A spring-applied holding brake needs a carrier for its friction ring. The carrier turns with the shaft and passes on up to 15.5 N m.

It sits on a square steel hub, 33.92 mm across flats, whose corners are cut to a 44 mm circle. It must slide along the hub by 0.25 mm when the brake opens, and may rock on it by 0.5 degrees in all. The friction ring is moulded on to it and faced afterwards: 58 mm inside, 82 mm outside, 5 mm thick overall, with at least 1.2 mm of lining on each side. The ring must not depend on adhesion alone.

A magnetised steel armature lies next to the ring and must not drag the carrier along. The shaft runs at up to 3,000 rpm with the brake open, at about 105 °C. Make 3,000 a year.

Stainless 304 is used because it is non-magnetic: an ordinary steel disc could cling to the armature and rub. A flat 2 mm sheet leaves 1.5 mm of lining on each side.

The disc is laser-cut to 79 mm, so the lining can close round its rim. Eight 6 mm holes on a 68 mm circle let the compound join through the sheet and key the ring against turning.

The square hole is broached to 34 mm, with 2 mm corner radii. That gives 0.08 mm of play: enough to slide, and about 0.33 degrees of rocking, since the hub's cut corners touch 14 mm from the middle of each side. At 15.5 N m each of the four contacts carries about 277 N. If it bears on 3 mm of the 2 mm edge, the pressure is 46 MPa.

CAD program (CadQuery, mm):

```python
"""Brake disc."""

import cadquery as cq

CARRIER_D = 79
CARRIER_T = 2
KEYING_HOLE = 6
KEYING_PCD = 68
HUB_SQUARE = 34
HUB_CORNER_R = 2

hub = (
    cq.Workplane("XY")
    .rect(HUB_SQUARE, HUB_SQUARE)
    .extrude(CARRIER_T)
    .edges("|Z")
    .fillet(HUB_CORNER_R)
)

disc = (
    cq.Workplane("XY")
    .circle(CARRIER_D / 2)
    .extrude(CARRIER_T)
    .cut(hub)
    .workplane(origin=(0, 0, 0))
    .polarArray(KEYING_PCD / 2, 0, 360, 8)
    .circle(KEYING_HOLE / 2)
    .cutThruAll()
)

result = disc
```
